Users of a sputter coater take its vacuum gauge out by undoing one nut with their fingers. The nut runs on a stainless port with an M24 x 1 outside thread, 16 mm long, and presses a loose steel ring of 18.9 mm outside and 13 mm bore, which stands 2.5 mm proud of the port's face before the O-ring beneath it is squeezed and 1.9 mm afterwards. The gauge's 12.7 mm tube passes through the nut, and its 30 mm can begins 22 mm beyond the port's face, so the nut must come off the thread within that space; 200 are needed each year.

Fingers have to turn this nut on a stainless thread, dry and only now and then. Stainless on stainless could gall there, so I turn it from free-cutting brass.

The squeeze is 2.5 − 1.9 = 0.6 mm, which on a 1 mm pitch takes little more than half a turn. The thread is 8 mm long, and nearly 7 mm of it has engaged before the squeeze begins. A 2 mm relief, 24.4 mm wide, follows it, so the threading tool can run out before the shoulder.

The end wall is 3 mm thick. Its 13 mm bore clears the tube and leaves a flat shoulder that covers the steel ring. The outside is 30 mm, which gives the fingers a fair diameter. On a smooth one they can slip while the O-ring is being squeezed, so the 12 mm between the chamfers has a knurl of 1 mm pitch, 30 mm over its tips. Its 94 ribs run straight along the nut, since fingers only have to turn it. They are 0.4 mm high and leave 2.6 mm of wall round the thread. At 13 mm long, the tightened nut ends 17 mm short of the gauge's can, ample for backing off 8 mm of thread.

The model, in build123d:

```python
"""Gauge nut."""

from build123d import *

GAUGE_THREAD = 24
GAUGE_BORE = 13
GAUGE_NUT_D = 30
GAUGE_NUT_IN = 10
GAUGE_NUT_L = 13
KNURL_RIBS = 94  # 1 mm pitch
KNURL_H = 0.4
EDGE = 0.5
RELIEF = 2
CUT = Mode.SUBTRACT


def drum(d, z0, z1, mode=Mode.ADD):
    with Locations((0, 0, (z0 + z1) / 2)):
        Cylinder(d / 2, abs(z1 - z0), mode=mode)


def bore(d, z0, z1):
    drum(d, z0, z1, CUT)


def rims(builder, d, *heights):
    """The round edges of that diameter at those heights."""
    return builder.edges().filter_by(GeomType.CIRCLE).filter_by(lambda e: abs(2 * e.radius - d) < 0.01 and any(abs(e.arc_center.Z - z) < 0.01 for z in heights))


with BuildPart() as nut:
    drum(GAUGE_NUT_D, 0, GAUGE_NUT_L)
    chamfer(rims(nut, GAUGE_NUT_D, 0, GAUGE_NUT_L), EDGE)
    with BuildSketch(), PolarLocations(GAUGE_NUT_D / 2, KNURL_RIBS):  # straight knurl, runs out in the chamfers
        RegularPolygon(KNURL_H, 4)
    extrude(amount=GAUGE_NUT_L, mode=CUT)
    bore(GAUGE_THREAD, 0, GAUGE_NUT_IN)
    bore(GAUGE_THREAD + 0.4, GAUGE_NUT_IN - RELIEF, GAUGE_NUT_IN)
    bore(GAUGE_BORE, 0, GAUGE_NUT_L)

result = nut.part
```
